Design the piece that bolts a servo motor to its machine and carries the fixed front bearing. Take the mounting face as zero and measure backward.

**Machine side:** register 130 j6, 3.5 high; four M10 bolts on a 165 circle, or four M8 screws on a 130 circle, driven from the machine. All lie on the diagonals.

**Motor side:** the housing's joint face is at 17, with a 120 bore and eight M6 threads, 14 deep, on a 142.5 circle, 30° and 60° into each quarter. An O-ring of 117 x 2 seals the bore.

**Shaft:** bearing 30 x 62 x 16 from 14 to 30; lip seal 30 x 52 x 7 from 4 to 11, changed from the front. A circlip 38.6 across holds the bearing on the shaft, from 12.5 to 14; it goes on from the front, after the flange. A keeper ring 77 across clamps the bearing from behind with three M3 screws on a 69 circle.

**Room:** 160 mm square. The winding head starts at 26.5 and is 83.4 inside.

**Loads:** 1,200 N radial and 400 N axial at the bearing, 36 N m of reaction. IP65 with cutting fluid; 3,000 a year.

At 3,000 a year, with a hub, ribs and a recess to form, a gravity die casting in A356 suits. The seats are then turned from both sides.

The plate is 140 mm square and 17 thick. Inside the register a recess 8 deep leaves a 6 mm wall, stiffened behind by six ribs 7 high. The bearing hub is 77 across, so it reaches into the winding head with about 3 mm to spare.

The bearing seat ends at 29.8, and the bearing stands 0.2 proud so that the keeper clamps it. A web with a 44 bore separates bearing and seal, and lets the circlip through.

The M6 heads sit in counterbores 8.5 deep, 2.5 below the mounting face. The M8 threads are 10 deep and their drilled holes stop 3 mm short of the joint face; the keeper's holes are blind too. None opens a leak. The spigot's groove squeezes the 2 mm O-ring by 25%.

Three shallow cast seats in the recess wall give a chuck's jaws a hold for turning.

The model, in CadQuery:

```python
"""Front flange."""

from math import cos, radians, sin, tan
import cadquery as cq

FLANGE_W, FLANGE_T, FLANGE_R, FLANGE_DRAFT = 140, 17, 11, 1
PILOT_D, PILOT_H = 130, 3.5
MOUNT_PCD, MOUNT_D = 165, 11
INNER_THREAD, INNER_DEPTH, INNER_RELIEF_D = 8, 10, 14
TIE_PCD = 142.5
TIE_THREAD = 6
TIE_ANGLES = [quarter + angle for quarter in range(0, 360, 90) for angle in (30, 60)]
TIE_BORE_D, TIE_BORE_DEPTH, TIE_RELIEF_D = 14, 8.5, 22
RECESS_D, RECESS_Z, RECESS_R = 105, 8, 4
JAW_ANGLES, JAW_ARC, JAW_DEPTH = (0, 120, 240), 22, 1  # cast seats for a chuck's jaws in the wall of the recess
BOSS_D, BOSS_Z = 57, 4
WEB_BORE, HUB_D, WALL_T = 44, 77, 6
RIBS = 6
RIB_T = 4
RIB_H = 7
PIN_HOLE_PCD, PIN_HOLE_ANGLES, PIN_HOLE_D = 68, (60, 180, 300), 3.3
PIN_HOLE_DEPTH = 5  # blind, so that nothing passes the shaft seal
KEEPER_PCD, KEEPER_ANGLES, KEEPER_THREAD = 69, (0, 120, 240), 3
KEEPER_DEPTH = 8
KEEPER_NIP = 0.2
CAST_STOCK, CAST_DRAFT, CAST_R = 1.5, 2, 3  # gravity die castings
BORE_D = 120
LEAD_IN = 0.6
SPIGOT_D, SPIGOT_L, SPIGOT_BORE = BORE_D - 0.04, 7, 110
ORING_D = 117
ORING_GROOVE_W = 2.8
FRONT_BEARING, FRONT_BEARING_Z = (30, 62, 16), 14  # 6206-2RS C3, fixed
SEAL = (30, 52, 7)  # DIN 3760 A
COLLAR_Z = FRONT_BEARING_Z + FRONT_BEARING[2]
DIAGONALS = (45, 135, 225, 315)
TAP_DRILL = {2.5: 2.05, 3: 2.5, 4: 3.3, 6: 5, 8: 6.8}
CLEAR = {2.5: 2.8, 3: 3.4, 4: 4.5, 6: 6.6}
CHIP_ROOM = 0.5  # a blind hole is drilled this many diameters past its thread


def polar(r, angle):
    return r * cos(radians(angle)), r * sin(radians(angle))


def bolt_circle(pcd, angles):
    return [polar(pcd / 2, angle) for angle in angles]


def lean(height, draft=CAST_DRAFT):
    return height * tan(radians(draft))


def outline(*corners):
    """A closed sketch through corners (u, v), or (u, v, radius) where they are rounded."""
    points = [corner[:2] for corner in corners]
    sketch = cq.Sketch().polygon([*points, points[0]])
    for u, v, radius in [corner for corner in corners if len(corner) == 3]:
        sketch = sketch.reset().vertices(cq.NearestToPointSelector((u, v, 0))).fillet(radius)
    return cq.Workplane("XZ").placeSketch(sketch.reset())


def tapped_hole(places, thread, depth):
    """Blind tapped holes into a piece, at the points on the stack."""
    return places.cboreHole(TAP_DRILL[thread], thread, depth, depth + CHIP_ROOM * thread)


def spigot_outline(z, way, d=SPIGOT_D):
    """Radius and Z along a spigot with its O-ring groove, from its root at z to its tip."""
    r, near, far = d / 2, (SPIGOT_L - ORING_GROOVE_W) / 2, (SPIGOT_L + ORING_GROOVE_W) / 2
    steps = [(r, 0), (r, near), (ORING_D / 2, near), (ORING_D / 2, far), (r, far), (r, SPIGOT_L - LEAD_IN), (r - LEAD_IN, SPIGOT_L)]
    return [(radius, z + way * along) for radius, along in steps]


def cast_ribs(z, r0, r1, height):
    """Radial ribs between a bearing hub and its spigot, standing on the wall at z."""
    return (
        cq.Workplane("XY", origin=(0, 0, z - 1))
        .polarArray((r0 + r1) / 2, 180 / RIBS, 360, RIBS)
        .rect(r1 - r0 + 4, RIB_T + 2 * lean(height))
        .extrude(height + 1, taper=CAST_DRAFT)
    )


def flange_plate(bottom, top):
    """The square plate with its draft, widest at the top, with one side and its corners as spline surfaces."""
    square = cq.Face.makePlane(FLANGE_W, FLANGE_W)
    wide = square.fillet2D(FLANGE_R, square.Vertices()).outerWire()
    narrow = wide.offset2D(-lean(top - bottom, FLANGE_DRAFT), "intersection")[0]
    plate = cq.Solid.makeLoft([wide.translate(cq.Vector(0, 0, top)), narrow.translate(cq.Vector(0, 0, bottom))], True)
    side = FLANGE_W / 2 - FLANGE_R
    faces = [face.transformGeometry(cq.Matrix()) if face.Center().x > side else face for face in plate.Faces()]
    return cq.Workplane(obj=cq.Solid.makeSolid(cq.Shell.makeShell(faces)))


def flange_casting():
    s, back, floor = CAST_STOCK, FLANGE_T + CAST_STOCK, RECESS_Z + WALL_T
    front, rim, hub = -PILOT_H - s, FLANGE_T + SPIGOT_L + s, COLLAR_Z - KEEPER_NIP + s
    seal, seat, web = SEAL[1] / 2 - s, FRONT_BEARING[1] / 2 - s, WEB_BORE / 2 - s
    casting = flange_plate(-s, back).cut(cq.Workplane("XY").circle(SPIGOT_BORE / 2 + 2).extrude(hub, both=True))
    casting = casting.union(outline(
        (PILOT_D / 2 + s + lean(PILOT_H + 1), 1 - s), (PILOT_D / 2 + s, front), (RECESS_D / 2 + lean(s), front), (RECESS_D / 2 - lean(RECESS_Z + PILOT_H), RECESS_Z, RECESS_R),
        (BOSS_D / 2 + lean(RECESS_Z - BOSS_Z), RECESS_Z, CAST_R / 2), (BOSS_D / 2 - lean(s), BOSS_Z - s), (seal, BOSS_Z - s), (seal - lean(SEAL[2]), BOSS_Z + SEAL[2] - s, 1),
        (web - lean(WALL_T), BOSS_Z + SEAL[2] - s), (web, FRONT_BEARING_Z + s), (seat - lean(FRONT_BEARING[2]), FRONT_BEARING_Z + s, 1), (seat, hub),
        (HUB_D / 2, hub), (HUB_D / 2 + lean(hub - floor), floor, CAST_R), (SPIGOT_BORE / 2 - lean(rim - floor), floor, CAST_R), (SPIGOT_BORE / 2, rim),
        (BORE_D / 2 + s, rim), (BORE_D / 2 + s + lean(SPIGOT_L + 1), back - 1)).revolve())
    casting = casting.union(cast_ribs(floor, HUB_D / 2, SPIGOT_BORE / 2, RIB_H))
    jaw = RECESS_D / 2 + JAW_DEPTH
    jaw_seat = outline((jaw + lean(s + 1), front - 1), (jaw - lean(RECESS_Z + PILOT_H), RECESS_Z, CAST_R), (HUB_D / 2, RECESS_Z), (HUB_D / 2, front - 1)).revolve(JAW_ARC)
    for angle in JAW_ANGLES:
        casting = casting.cut(jaw_seat.rotate((0, 0, 0), (0, 0, 1), angle - JAW_ARC / 2))
    return casting


far, seal, seat, hub = FLANGE_W, SEAL[1] / 2, FRONT_BEARING[1] / 2, COLLAR_Z - KEEPER_NIP
flange = flange_casting()

# Mounting face and pilot; joint face and spigot; seal bore and bearing seat
flange = flange.cut(outline(
    (far, 0), (PILOT_D / 2, 0), (PILOT_D / 2, LEAD_IN - PILOT_H), (PILOT_D / 2 - LEAD_IN, -PILOT_H), (RECESS_D / 2 + LEAD_IN, -PILOT_H),
    (RECESS_D / 2 - LEAD_IN, 2 * LEAD_IN - PILOT_H), (0, 2 * LEAD_IN - PILOT_H), (0, -far), (far, -far)).revolve())
mounting_face = flange.faces("|Z").filter(lambda face: abs(face.Center().z) < 0.1).val()
flange = flange.newObject(mounting_face.outerWire().Edges()).chamfer(LEAD_IN)
flange = flange.cut(outline(
    (far, FLANGE_T), *spigot_outline(FLANGE_T, 1), (SPIGOT_BORE / 2 - 2, FLANGE_T + SPIGOT_L), (SPIGOT_BORE / 2 - 2, far), (far, far)).revolve())
flange = flange.cut(outline(
    (0, 0), (BOSS_D / 2 + 2, 0), (BOSS_D / 2 + 2, BOSS_Z), (seal + LEAD_IN / 2, BOSS_Z), (seal, BOSS_Z + LEAD_IN), (seal, BOSS_Z + SEAL[2]), (WEB_BORE / 2, BOSS_Z + SEAL[2]),
    (WEB_BORE / 2, FRONT_BEARING_Z), (seat, FRONT_BEARING_Z), (seat, hub - LEAD_IN), (seat + LEAD_IN / 2, hub), (HUB_D / 2 + 2, hub), (HUB_D / 2 + 2, far), (0, far)).revolve())

# Holes from the mounting face
underside = cq.Workplane(cq.Plane((0, 0, 0), (1, 0, 0), (0, 0, -1)))
flange = (
    flange.copyWorkplane(underside)
    .pushPoints(bolt_circle(MOUNT_PCD, DIAGONALS))
    .cskHole(MOUNT_D, MOUNT_D + LEAD_IN, 90)
)
flange = (
    flange.copyWorkplane(underside)
    .pushPoints(bolt_circle(TIE_PCD, TIE_ANGLES))
    .cboreHole(CLEAR[TIE_THREAD], TIE_BORE_D, TIE_BORE_DEPTH)
)
flange = (
    flange.copyWorkplane(underside)
    .pushPoints(bolt_circle(TIE_PCD, TIE_ANGLES))
    .circle(TIE_RELIEF_D / 2)
    .cutBlind(PILOT_H)
)
flange = tapped_hole(flange.copyWorkplane(underside).pushPoints(bolt_circle(PILOT_D, DIAGONALS)), INNER_THREAD, INNER_DEPTH)
flange = (
    flange.copyWorkplane(underside)
    .pushPoints(bolt_circle(PILOT_D, DIAGONALS))
    .circle(INNER_RELIEF_D / 2)
    .cutBlind(PILOT_H)
)

# Pin holes in the recess, and keeper threads in the hub
flange = (
    flange.copyWorkplane(cq.Workplane("XY", origin=(0, 0, RECESS_Z + PIN_HOLE_DEPTH)))
    .pushPoints(bolt_circle(PIN_HOLE_PCD, PIN_HOLE_ANGLES))
    .hole(PIN_HOLE_D, RECESS_Z)
)
hub_face = cq.Workplane("XY", origin=(0, 0, hub))
flange = tapped_hole(flange.copyWorkplane(hub_face).pushPoints(bolt_circle(KEEPER_PCD, KEEPER_ANGLES)), KEEPER_THREAD, KEEPER_DEPTH)

result = flange
```
